The turning half of a 17-bit optical encoder needs its carrier. It is clamped on the rear end of a motor shaft and turns at 1000 r/min.

Datum: the shaft's shoulder; lengths count rearward.

- Shaft: 10 mm stub, 18 mm long, then an M8 thread. An M8 nut, tightened to 8 N m, clamps the part against the shoulder.
- Two bearings, 15 mm bore, carry the encoder's fixed body. They fill 1 to 13 mm and are bonded on.
- Glass code disc, 56 mm outside, 26 mm bore, 1.1 mm thick. It must run 0.8 mm from a slit plate at 18.4 mm, and its tracks are centred under a microscope before bonding.
- Ring magnet, 26 × 16 × 2 mm, behind the disc. The nut must not press on it.

The air is at 95 °C and must stay clean round the optics. 5,000 a year.

Every diameter here must run true to the bore, so it is a turned part, with bore, seat and bearing journal cut in one chucking. Stainless 303 machines easily and needs no plating that could flake near the optics.

The journal is 14.98 mm, which leaves the bond 0.02 mm. It ends at a 17 mm shoulder at 13 mm, where the rear bearing stops. The nut's pull is about 8 / (0.2 × 0.008) = 5,000 N; over the 67 mm² of the chamfered front face that is 74 MPa. The nut presses harder: its face, 11.63 mm across at least, bears on only 28 mm² round the 10 mm bore. That is 180 MPa, still under the 240 MPa or so at which 303 yields.

A 32 mm flange ends at 16.5 mm. With the 1.1 mm disc on it, 0.8 mm remains to the slit plate. The disc's pilot is 25.7 mm, so the disc can shift 0.15 mm each way while it is centred.

The magnet sits on the pilot's end, round a nose that reaches 20.5 mm. That is 0.5 mm past the magnet, so the nut bears on steel.

CAD program (build123d, mm):

```python
"""Encoder hub. The shaft's shoulder is z = 0, and the motor's rear is toward -z."""

from build123d import *

LEAD = 0.5
STUB_D = 10
ENCODER_BEARING, ENCODER_SHOULDER, BOND_PLAY = (15, 24, 5), (22, 2), 0.02  # two 6802
HUB_SHOULDER_D, HUB_PROUD, HUB_FLANGE_D, HUB_FLANGE_T, HUB_PILOT_L, HUB_NOSE_D, HUB_NOSE_L = 17, 1, 32, 2.5, 1.5, 16, 2.5
DISC_BORE = 26
DISC_PLAY = 0.3
BASE_L = 2 * ENCODER_BEARING[2] + ENCODER_SHOULDER[1]
HUB_FLANGE_FROM = BASE_L + 2 * HUB_PROUD
HUB_FLANGE_TO = HUB_FLANGE_FROM + HUB_FLANGE_T
HUB_PILOT_TO = HUB_FLANGE_TO + HUB_PILOT_L
HUB_L = HUB_PILOT_TO + HUB_NOSE_L


def outline(points, plane=Plane.XZ):
    """A closed sketch through points (u, v); a third number rounds that corner."""
    with BuildSketch() as sketch:
        with BuildLine():
            Polyline(*[p[:2] for p in points], close=True)
        make_face()
        for radius in {p[2] for p in points if len(p) > 2}:
            corners = [Vector(p[:2]) for p in points if len(p) > 2 and p[2] == radius]
            fillet([v for v in sketch.vertices() if any((Vector(v) - c).length < 1e-4 for c in corners)], radius)
    face = sketch.sketch.face()
    return plane * (face if face.normal_at().Z > 0 else -face)


def hub_points():
    """The hub's outside in two halves, each from an end to the flange's rim: the journal from the seat at z = 0, and the disc's side from the nose."""
    journal, nose, pilot, rim = (ENCODER_BEARING[0] - BOND_PLAY) / 2, (HUB_NOSE_D - 0.1) / 2, (DISC_BORE - DISC_PLAY) / 2, HUB_FLANGE_D / 2
    shoulder = HUB_PROUD - HUB_FLANGE_FROM
    return ([(journal - 0.3, 0), (journal, -0.3), (journal, shoulder, 0.2), (HUB_SHOULDER_D / 2, shoulder), (HUB_SHOULDER_D / 2, -HUB_FLANGE_FROM), (rim, -HUB_FLANGE_FROM)],
            [(nose - 0.3, -HUB_L), (nose, -HUB_L + 0.3), (nose, -HUB_PILOT_TO), (pilot - 0.3, -HUB_PILOT_TO), (pilot, -HUB_PILOT_TO + 0.3), (pilot, -HUB_FLANGE_TO), (rim, -HUB_FLANGE_TO)])


journal, nose = hub_points()
with BuildPart() as hub:
    revolve(outline([(STUB_D / 2, -HUB_L), *nose, *journal[::-1], (STUB_D / 2 + LEAD, 0), (STUB_D / 2, -LEAD)]), Axis.Z)

result = hub.part
```
